A 60 GHz radar looks out of each end of a mobile robot. This window closes the opening in the plastic shell in front of it and must let the beam through.

- Datum: the front face of the metal bracket behind, at the opening's centre. The shell's outside is about 9 mm ahead of it.
- The opening is 98 x 34 mm with 14 mm corner radii.
- Two 2.9 mm tapping screws come through the bracket at ±37 mm and reach 7.2 mm past it.
- The radar's nose is 30 x 11 mm and stands 4.5 mm ahead of the bracket. The radar maker asks for a wall of whole half waves, half a wave in air from the nose.
- Two screw heads, 5.7 mm across and 1.7 mm high, stand on the bracket at ±24 mm.
- Knocks from other robots, dust, wiping.
- 800 a year.

The radar sets the section. At 60 GHz a wave is 5 mm long in air and about 3 mm in polycarbonate. So a pocket from behind leaves a 3 mm wall, two half waves thick, with its inner face 2.5 mm from the nose. Polycarbonate also stands knocks.

The whole window is 10 mm thick: it rests on the bracket and ends about 1 mm outside the shell. It measures 96 x 32 mm, with 1 mm of gap all round and a 1 mm bevel on the front edge.

The pocket is 36 x 20 mm and clears the nose by at least 3 mm. Two recesses, 6.5 mm across and 2.5 mm deep, swallow the screw heads so the back lies flat. The fixing screws bite into blind 2.3 mm holes 8 mm deep, and none comes through the front. Milling holds the wall's thickness, which the beam depends on, and needs no mould.

The part in build123d (millimetres):

```python
"""End window."""

from build123d import *

WINDOW_W = 96
WINDOW_H = 32
WINDOW_T = 10
WINDOW_BEVEL, WINDOW_PILOT, WINDOW_SCREW, SENSOR_SCREW = 1, (2.3, 8), 37, 24
WINDOW_RELIEF = (6.5, 2.5)  # for the heads of the sensor's screws
RADOME = (36, 20)
RADOME_T = 3
HUNG = (Align.CENTER, Align.CENTER, Align.MAX)
CUT = Mode.SUBTRACT


def holes(points, d, depth=None, on=Plane.XY):
    """Holes into the plane, or right through."""
    with Locations(*(on.location * Pos(*p) for p in points)):
        if depth:
            Cylinder(d / 2, depth, align=HUNG, mode=CUT)
        else:
            Cylinder(d / 2, 1000, mode=CUT)


def slab(length, width, low, high, radius=0, at=(0, 0), mode=Mode.ADD):
    with BuildSketch(Plane.XY.offset(low)) as plan:
        with Locations(at):
            RectangleRounded(length, width, radius) if radius else Rectangle(length, width)
    extrude(plan.sketch, high - low, mode=mode)


def under(z):
    """A face that looks down, with x and y as seen from above but y reversed."""
    return Plane((0, 0, z), x_dir=(1, 0, 0), z_dir=(0, 0, -1))


with BuildPart() as window:
    slab(WINDOW_W, WINDOW_H, 0, WINDOW_T, 13)
    chamfer(window.edges().group_by(Axis.Z)[-1], WINDOW_BEVEL)
    holes([(-WINDOW_SCREW, 0), (WINDOW_SCREW, 0)], *WINDOW_PILOT, under(0))
    holes([(-SENSOR_SCREW, 0), (SENSOR_SCREW, 0)], *WINDOW_RELIEF, under(0))
    slab(*RADOME, 0, WINDOW_T - RADOME_T, 5, mode=CUT)

result = window.part
```
